In the head of an overhead pick robot, one piece has to carry the upright tool gearbox between two vertical plates. Take the point midway between the shoulder axes as datum, x across, y to the rear, z up: the plates' inner faces are at y = -48 and +48 mm, and the rear plate starts at z = 34. The gearbox seats at z = 65 with a 64 mm pilot, an 86 mm flange and eight M4 screws on 79 mm, and its output points down. With its motor it weighs about 5 kg; it reacts 25 N m of torque and a 23 N m tilting couple. Horns of 75 mm radius swing about x = ±92.5, z = 0 in the layer from y = -35 to -21, and 5 mm setting pins enter through the front plate at x = ±44.5, z = 35.5. The hall is dry. We build 100 a year.

The gearbox needs a flat seat held at both plates, so I make a T: a 12 mm shelf with its top at z = 65, and an 8 mm wall against the front plate. A shelf held only at the front would take the tilting couple on one wall; here two M6 screws through the rear plate hold its far edge as well. Four M6 and two 5 mm dowels fix the wall.

It is milled from one block of 6061. At a hundred a year that needs no tooling, and seat and wall come out square to each other.

The shelf is 92 mm wide at the rear but only 74 mm at the front. The horns' circle comes in to x = 39 at the shelf's underside, so the narrow part clears it by at least 1 mm, and the wall clears the setting pins by 5 mm. An 88 mm relief above the seat lets the 86 mm flange down past the wall, which keeps 4 mm there.

CAD program (CadQuery, mm):

```python
"""Bridge. Carries the tool gearbox between the plates; built upright about the point midway between the shoulders."""

import cadquery as cq

LEAD = 0.5
PLATE_GAP = 48  # inner faces of the plates from the arms' plane
SHELF_SINK = (11, 6.5)
SMALL_DOWEL = 5
SLIP = 0.05
OPTION_ROW, OPTION_PITCH = 35.5, 22.25  # the wall's two dowel holes: their height, and how far each lies from the middle
BRIDGE_SCREW_X, BRIDGE_SCREW_Z = 29.5, (24.5, 88.5)
BRIDGE_HALF, BRIDGE_WALL, BRIDGE_BOTTOM, BRIDGE_TOP, BRIDGE_RELIEF = 46, 8, 17, 96, 88
BRIDGE_NECK, BRIDGE_STEP, BRIDGE_BLEND = 37, (-19.5, -14.5), 8.5  # its front is narrower, so that horns and mastering pins pass
SHELF_TOP, SHELF_T, SHELF_SCREW_X, SHELF_THREAD, BRIDGE_SINK = 65, 12, 30, 13, 2.5
SHELF_Z = SHELF_TOP - SHELF_T / 2
TOOL_FLANGE_CIRCLE = 79
TOOL_PILOT = 64
PITCH = {2.5: 0.45, 3: 0.5, 4: 0.7, 5: 0.8, 6: 1, 8: 1.25, 12: 1.75, 20: 1}
CORE = {2.5: 2.05, 3: 2.5, 4: 3.3, 5: 4.2, 6: 5, 8: 6.8, 12: 10.2}
CLEAR = {2.5: 2.9, 3: 3.4, 4: 4.5, 5: 5.5, 6: 6.6, 8: 9, 12: 13.5}


def both(x, y):
    return [(-x, y), (x, y)]


def level(z):
    """A face that looks up."""
    return cq.Workplane("XY", origin=(0, 0, z))


def upright(y):
    """A face that looks along +y, with its local y upwards."""
    return cq.Workplane(cq.Plane(origin=(0, y, 0), xDir=(-1, 0, 0), normal=(0, 1, 0)))


BRIDGE_SCREWS = [point for z in BRIDGE_SCREW_Z for point in both(BRIDGE_SCREW_X, z)]
BRIDGE_DOWELS = both(OPTION_PITCH, OPTION_ROW)

side = [(BRIDGE_NECK, -PLATE_GAP), (BRIDGE_NECK, BRIDGE_STEP[0]), (BRIDGE_HALF, BRIDGE_STEP[1]), (BRIDGE_HALF, PLATE_GAP)]
shelf = (
    level(SHELF_TOP)
    .polyline(side + [(-x, y) for x, y in reversed(side)])
    .close()
    .extrude(-SHELF_T)
    .edges("|Z")
    .filter(lambda e: abs(e.Center().y - BRIDGE_STEP[0]) < 0.01)
    .fillet(BRIDGE_BLEND)
)

wall = cq.Workplane("XY", origin=(0, -PLATE_GAP + BRIDGE_WALL / 2, BRIDGE_BOTTOM)).box(
    2 * BRIDGE_NECK, BRIDGE_WALL, BRIDGE_TOP - BRIDGE_BOTTOM, centered=(True, True, False)
)
relief = level(SHELF_TOP).circle(BRIDGE_RELIEF / 2).extrude(BRIDGE_TOP - SHELF_TOP)

bridge = shelf.union(wall).cut(relief)

# the tool flange's seat
bridge = (
    bridge.copyWorkplane(level(SHELF_TOP))
    .cskHole(TOOL_PILOT, TOOL_PILOT + 2 * LEAD, 90, depth=SHELF_T)
    .copyWorkplane(level(SHELF_TOP))
    .polarArray(TOOL_FLANGE_CIRCLE / 2, 22.5, 360, 8)
    .hole(4, SHELF_T)
)

# the wall's screws and dowels
bridge = (
    bridge.copyWorkplane(upright(BRIDGE_WALL - PLATE_GAP))
    .pushPoints(BRIDGE_SCREWS)
    .cboreHole(CLEAR[6], SHELF_SINK[0], BRIDGE_SINK, depth=BRIDGE_WALL)
    .copyWorkplane(upright(BRIDGE_WALL - PLATE_GAP))
    .pushPoints(BRIDGE_DOWELS)
    .hole(SMALL_DOWEL + SLIP, BRIDGE_WALL)
)

# blind threads in the shelf's end; the core hole goes two pitches further
bridge = (
    bridge.copyWorkplane(upright(PLATE_GAP))
    .pushPoints(both(SHELF_SCREW_X, SHELF_Z))
    .cboreHole(CORE[6], 6, SHELF_THREAD, depth=SHELF_THREAD + 2 * PITCH[6])
)

result = bridge
```
